Sizes in mm: x from the cabinet's centre line, "forward" from its flat front, height above the bench.
- Job: the ledge at an incubator's foot, below its door. It hides the lower hinge arm and the door's cable, which carries 230 V, and is the target of the door's inductive sensor.
- Cabinet front: 680 wide, starts at height 12; holes of 3.2 at x = 0 and ±266, height 66.
- Hinge arm: 20 wide, leaves the cabinet at x = 325, top at height 56. Its round collar, 18 across, rises through the ledge 41 forward.
- Door: 680 wide, underside at height 65, face 92 forward, back 30 forward. Its gasket bridges the gap to the cabinet from height 74 up.
- Sensor: faces down at x = -285, 77 forward, height 61; range 8 on steel.
- Load: knocks and wiping only; the arm carries the door.
- 1,500 a year.

The sensor needs steel below it, so I take 1 mm DC01, laser cut, folded and powder coated. The top lies directly over the hinge arm, from height 56 to 57. That leaves 4 mm to the sensor, half its range, and 8 mm to the door.

The front is folded down 92 mm forward, flush with the door's face, and the sides are folded down at the cabinet's full width. All three end at height 12, level with the cabinet's lower edge.

Three tabs, 16 wide, turn up at the back and lie flat on the cabinet, with 4.6 mm holes for tapping screws. Below them, a heel 30 tall turns inward from each side, so that the thin side walls bear on the cabinet with a face and not an edge. The collar's hole is 19 mm, which leaves 0.5 mm all round.

Mains runs beneath the ledge, so it needs a sure earth, and plain screw heads would sit on powder coat. I therefore have the fronts of the two outer tabs masked before coating, 10 mm across round the hole, and give their screws toothed washers, 8 mm across, under the heads. The teeth bite into bare steel, and the screws cut their threads in the earthed cabinet front. A dab of clear lacquer over each tightened head keeps the bare rim round the washer from rusting.

CAD program (build123d, mm):

```python
"""Plinth."""

from build123d import *

WIDTH = 680
UNDER = 12
SHEET = 1
PLINTH_TOP, PLINTH_OUT = 57, 92
HALF = WIDTH / 2
CLEAR4 = 4.6
PIVOT_X = 325
PIVOT_Y = -41
AFT = (0, 1, 0)
CORNER = (Align.MIN, Align.MIN, Align.MIN)


def front(x, y, z):
    return Plane((x, y, z), (1, 0, 0), (0, -1, 0)).location


def down(x, y, z):
    return Location((x, y, z), (180, 0, 0))


PLINTH_SCREWS = [front(x, -SHEET, PLINTH_TOP + 9) for x in (-266, 0, 266)]


def pierce(places, d, length=16):
    with Locations(*places):
        Cylinder(d / 2, length, mode=Mode.SUBTRACT)


def block(first, second, mode=Mode.ADD):
    with Locations(tuple(map(min, first, second))):
        Box(*[abs(a - b) for a, b in zip(first, second)], align=CORNER, mode=mode)


def flange(start, width, t, *legs, r=None):
    """Sheet that runs on along x from start. Each leg is a bend (+ is up, inner radius r, or t by default) and a straight length."""
    r = r or t
    with BuildPart() as strip:
        for angle, length in legs:
            centre = r + t if angle > 0 else -r
            if angle:
                with BuildSketch(Plane(start * Pos(0, 0, t / 2) * Rot(0, 90, 0))):
                    Rectangle(t, width)
                revolve(axis=Axis((0, 0, centre), (0, -angle, 0)).located(start), revolution_arc=abs(angle))
                start = start * Pos(0, 0, centre) * Rot(0, -angle, 0) * Pos(0, 0, -centre)
            if length:
                with Locations(start):
                    Box(length, width, t, align=(Align.MIN, Align.CENTER, Align.MIN))
                start = start * Pos(length, 0)
    return strip.part


def tray(place, w, h, t, heights, spans=(0, 0, 0, 0)):
    """A panel of w x h outside, with flanges of these heights at +x, +y, -x and -y (negative: downward)."""
    reach = [size / 2 - 2 * t * bool(height) for size, height in zip((w, h, w, h), heights)]
    with BuildPart() as panel:
        block((-reach[2], -reach[3], 0), (reach[0], reach[1], t))
        for k, (height, span) in enumerate(zip(heights, spans)):
            if height:
                left, right = reach[(k + 1) % 4], reach[k - 1]
                start = Rot(0, 0, 90 * k) * Pos(reach[k], 0 if span else (left - right) / 2)
                add(flange(start, span or left + right, t, (90 if height > 0 else -90, abs(height) - 2 * t)))
    with BuildPart() as placed, Locations(place):
        add(panel.part)
    return placed.part


with BuildPart() as plinth:
    drop = PLINTH_TOP - UNDER
    add(tray(down(0, -PLINTH_OUT / 2 - SHEET, PLINTH_TOP), WIDTH, PLINTH_OUT - 2 * SHEET, SHEET, (drop, drop, drop, 0)))
    for screw in PLINTH_SCREWS:
        add(flange(Location((screw.position.X, -2 * SHEET, PLINTH_TOP - SHEET), (0, 0, 90)), 16, SHEET, (90, 14)))
    for way in (-1, 1):  # heels that bear on the cabinet
        add(flange(Plane((way * HALF, -2 * SHEET, UNDER + 15), AFT, (-way, 0, 0)).location, 30, SHEET, (90, 10)))
    pierce(PLINTH_SCREWS, CLEAR4)  # the outer two earth the plinth: mask 10 across round them, in front, from the powder
    pierce([Pos(PIVOT_X, PIVOT_Y, PLINTH_TOP)], 19)

result = plinth.part
```
